Cables from a camera or laser head run down beside the moving carriage that carries it. They need an anchor for a cable tie, so that a tug does not reach the head's connectors.

Datum, on the carriage's end face: x from the centreline, z up from the underside.
- The face is solid up to z = 14.5, and up to z = 42 between x = 72.5 and its outer edge at x = 85.
- Two M3 threads at x = 66.5 and 78.5, z = 11.
- The tie, up to 4.8 mm wide and 1.5 mm thick, must pass just outside the edge at x = 85, where the cables run.
- Pull: 50 N in any direction, without lasting bend.
- Edges must not cut the tie or a hand.
- One per machine axis, 400 a year.

Everything needed lies in the plane of the end face, so this is a flat plate, laser-cut from 1.52 mm stainless and tumbled to take the edges off.

Two 3.4 mm holes match the M3 threads and stop the plate from turning. Past the carriage's edge it carries an eye of 4 × 9 mm, centred at x = 87.5. The tie passes through the 9 mm length with room to spare, and 2.5 mm of metal remains outside it.

The worst pull is straight off the face. The tie pulls on the strip outside the eye, 12.3 mm from the outer screw: 50 × 12.3 = 615 N·mm. The plate is 27.5 mm high there, less the hole, so the stress is 615 / (24.1 × 1.52² / 6) = 66 MPa, far below yield.

The outline stays on solid metal inside x = 85, stepping up from z = 14.5 to 28.5 where the face rises. The free outer corners have 4 mm radii.

The part in CadQuery (millimetres):

```python
"""Cable clip, drawn flat: y here is the height z on the carriage's end face, and z here is the plate's thickness."""

import cadquery as cq

CLEAR = {3: 3.4, 4: 4.5, 5: 5.5, 6: 6.6, 8: 9}
SHEET = 1.52  # thickness of the plate
DECK_T = 14.5
CLIP_HOLES = [(66.5, 11), (78.5, 11)]
CLIP_OUTLINE = [(62, 1), (92, 1), (92, 19), (86, 19), (86, 28.5), (73, 28.5), (73, DECK_T), (62, DECK_T)]
CLIP_EYE, CLIP_EYE_AT = (4, 9), (87.5, 10.5)


# eye for a cable tie
eye = (
    cq.Workplane("XY")
    .center(*CLIP_EYE_AT)
    .rect(*CLIP_EYE)
    .extrude(SHEET)
    .edges("|Z")
    .fillet(1.5)
)

clip = (
    cq.Workplane("XY")
    .polyline(CLIP_OUTLINE)
    .close()
    .extrude(SHEET)
    .edges("|Z and (not >X)")
    .fillet(1)
    .edges("|Z and >X")
    .fillet(4)
    .cut(eye)
    .faces(">Z")
    .workplane(origin=(0, 0, SHEET))
    .pushPoints(CLIP_HOLES)
    .hole(CLEAR[3])
)

result = clip
```
